This is the fixed half of a drone's right tail surface, at least 0.026 m² with its elevator, and it plugs onto the body at x = 28 mm from the middle plane, where the body's fairing is 12.5 mm thick and runs from y = -682 to -815 about z = 186. A carbon sleeve, 7 mm across and 157 long, is bonded in from the root at y = -738 and slides on the body's joiner, while an M3 screw with a shoulder at (x, y) = (22.5, -700) clamps it in a pocket that is 12.4 mm wide and starts at x = 15.5, on a floor at z = 184.5. It carries an elevator from x = 28.5 to 291.5 that turns 25° each way about y = -785, z = 186, on 2 mm pins, the inner one in a bush of 3 × 4 mm at x = 50. Expect 9 N of air load, and 120 a year.

Skin, ribs, hinge lug and tongue come out as one sintered piece of PA12, built with the span upright. The skin is 0.8 mm. Ribs at the root, at x = 105 and at the sleeve's end hold the section, and three 4.2 mm holes through each let the powder out at the root. The root's own three run right through to x = 28, since even 1 mm of wall before them would leave the powder only the sleeve's 7.15 mm bore.

The sleeve takes the bending, but a round tube cannot set the angle. A tongue at the root, 12 mm wide and 3 thick, does that: the screw's shoulder clamps it flat in its pocket. Its tip is chamfered by 0.8 mm to find the way in.

The section is symmetrical. The elevator hangs in a 4 mm wide lug near the root and in the tip, which stays in one piece beyond x = 292. The tip's 2.1 mm hole runs out to the edge, so its pin goes in from outside. The cove has a radius of 3.6 mm round the hinge line.

The model, in CadQuery:

```python
"""Right tailplane."""

import math
import cadquery as cq

THRUST_Z = 186
TAIL_ROOT = 28
TAILPLANE = [
    (TAIL_ROOT, -682, -815, 12.5), (42, -693, -815, 11.8), (68, -704, -815, 11), (97, -710, -814.5, 10.5), (188, -718, -814, 9.7),
    (279, -726, -814, 9), (300, -733, -815, 8.3), (316, -750, -818, 6.5), (325, -776, -821, 4.4), (329, -806, -823, 2.4)]
SKIN = 0.8
GLUE = 0.15
RIB_T = 1
TAIL_JOINER, TAIL_JOINER_Y = (6, 4, 370), -738
TAILPLANE_SLEEVE = (7, 6.05, TAIL_JOINER[2] / 2 - TAIL_ROOT)
CATCH_X = 22.5
CATCH_Y = -700
CATCH_TONGUE = (13, 12, 3)
CATCH_Z = THRUST_Z + CATCH_TONGUE[2] / 2  # top of the tongue, on which the screw's shoulder presses
ELEVATOR_Y, ELEVATOR_END, ELEVATOR_NOSE = -785, 292, 2.6
ELEVATOR_LUG_X = 50
ELEVATOR_LUG_D = 4.8
ELEVATOR_LUG_W = 4
ELEVATOR_PIN_D = 2
ELEVATOR_BUSH = (3, 2.04, ELEVATOR_LUG_W)
FAR = 1500


def fair(rows, count):
    """Rows at even steps, on curves that pass through the given ones and never overshoot them."""
    steps = [math.hypot(b[0] - a[0], max(abs(v - u) for u, v in zip(a[1:3], b[1:3]))) for a, b in zip(rows, rows[1:])]
    rates = [[(v - u) / h for u, v in zip(a, b)] for a, b, h in zip(rows, rows[1:], steps)]
    slopes = [rates[0], *([2 * p * q / (p + q) if p * q > 0 else 0 for p, q in zip(a, b)] for a, b in zip(rates, rates[1:])), rates[-1]]
    starts, out = [sum(steps[:i]) for i in range(len(rows))], []
    for i in range(count):
        s = i * starts[-1] / (count - 1)
        k = min(sum(start <= s for start in starts), len(steps)) - 1
        t, h = (s - starts[k]) / steps[k], steps[k]
        out.append(tuple((1 + 2 * t) * (1 - t) ** 2 * a + t * (1 - t) ** 2 * h * p + t * t * (3 - 2 * t) * b + t * t * (t - 1) * h * q
                         for a, b, p, q in zip(rows[k], rows[k + 1], slopes[k], slopes[k + 1])))
    return out


def foil_point(row, u, side, depth=0.0):
    """The point at the share u of the chord, on the upper (1) or lower (-1) side of a NACA four-digit section, depth under its skin."""
    x, le, te, thick = row

    def skin(v):
        half = 5 * thick * (0.2969 * math.sqrt(v) - 0.126 * v - 0.3516 * v ** 2 + 0.2843 * v ** 3 - 0.1036 * v ** 4) + 0.45 * v
        return cq.Vector(x, le + (te - le) * v, THRUST_Z + side * half)

    way = (skin(min(u + 1e-4, 1)) - skin(max(u - 1e-4, 0))).normalized()
    return skin(u) + cq.Vector(0, -way.z, way.y) * (side * depth)


def foil(row, depth=0.0, span=(0, 1)):
    """The outline of a section over a span of its chord."""
    first, last = map(math.sqrt, span)
    shares = [(first + (last - first) * k / 12) ** 2 for k in range(13)]
    upper, lower = ([foil_point(row, u, side, depth) for u in shares] for side in (1, -1))
    way = lambda a, b, c: (b - a) * 2 - (c - a) / 2
    starts, ends = [way(*upper[:3]), way(*lower[:3])], [cq.Edge.makeLine(upper[-1], lower[-1])]
    if first:
        ends.append(cq.Edge.makeLine(upper[0], lower[0]))
    else:
        upper[0] = lower[0] = (upper[0] + lower[0]) / 2
        starts = [(upper[1] - lower[1]) / 2, (lower[1] - upper[1]) / 2]
    sides = [cq.Edge.makeSpline(points, tangents=[start, -way(*points[:-4:-1])], parameters=list(range(13)), scale=False)
             for points, start in zip((upper, lower), starts)]
    return cq.Wire.assembleEdges([*sides, *ends])


def surface(rows, count, **section):
    """A tailplane through its rows, faired through count sections."""
    return cq.Workplane(obj=cq.Solid.makeLoft([foil(row, **section) for row in fair(rows, count)]))


def block(x=(-FAR, FAR), y=(-FAR, FAR), z=(-FAR, FAR)):
    return cq.Workplane("XY", origin=(x[0], y[0], z[0])).box(x[1] - x[0], y[1] - y[0], z[1] - z[0], centered=False)


def cross_rod(d, y, z, x0, x1):
    return cq.Workplane("YZ", origin=(x0, y, z)).circle(d / 2).extrude(x1 - x0)


def powder_holes(x):
    return (
        cq.Workplane("YZ", origin=(x - 1, 0, 0))
        .pushPoints([(y, THRUST_Z) for y in (-752, -762, -772)])
        .circle(4.2 / 2)
        .extrude(7)
    )


def elevator_room(nose, x0, x1):
    return block((x0, x1), (-840, ELEVATOR_Y), (170, 200)).union(cross_rod(2 * nose, ELEVATOR_Y, THRUST_Z, x0, x1))


def elevator_axis(d, x0, x1):
    return cross_rod(d, ELEVATOR_Y, THRUST_Z, x0, x1)


def make_right_tailplane():
    """It carries both hinges of its elevator: a lug near the root, and its own tip."""
    room = surface(TAILPLANE[:-2], 24, depth=SKIN, span=(0.03, 0.9)).intersect(block((TAIL_ROOT + 1, 305), (ELEVATOR_Y + 4.5, 0)))
    for x, thick in ((TAIL_ROOT - 1, 3), (105, RIB_T), (TAIL_JOINER[2] / 2 - 1, 3.5)):
        room = room.cut(block(x=(x, x + thick)).cut(powder_holes(x)))

    (length, width, thick), lug = CATCH_TONGUE, (ELEVATOR_LUG_X - ELEVATOR_LUG_W / 2, ELEVATOR_LUG_X + ELEVATOR_LUG_W / 2)
    tongue = (
        cq.Workplane("XY", origin=(TAIL_ROOT + 1 - length / 2, CATCH_Y, THRUST_Z))
        .box(length, width, thick)
        .faces("<X").edges().chamfer(0.8)
        .faces(">Z").workplane(origin=(CATCH_X, CATCH_Y, CATCH_Z))
        .hole(2 * 1.6)
    )

    return (
        surface(TAILPLANE, 28)
        .cut(room)
        .union(tongue)
        .cut(elevator_room(ELEVATOR_NOSE + 1, 20, ELEVATOR_END))
        .union(elevator_axis(ELEVATOR_LUG_D, *lug).union(block(lug, (ELEVATOR_Y, ELEVATOR_Y + 4), (THRUST_Z - 2, THRUST_Z + 2))))
        .cut(cross_rod(TAILPLANE_SLEEVE[0] + GLUE, TAIL_JOINER_Y, THRUST_Z, 20, TAIL_ROOT + TAILPLANE_SLEEVE[2] + 0.2))
        .cut(powder_holes(TAIL_ROOT))  # the hollow starts behind the root's face, so its holes are opened here
        .cut(elevator_axis(ELEVATOR_BUSH[0] + 0.1, TAIL_ROOT, lug[1] + 1))
        .cut(elevator_axis(ELEVATOR_PIN_D + 0.1, ELEVATOR_END - 1, 340))
    )


result = make_right_tailplane()
```
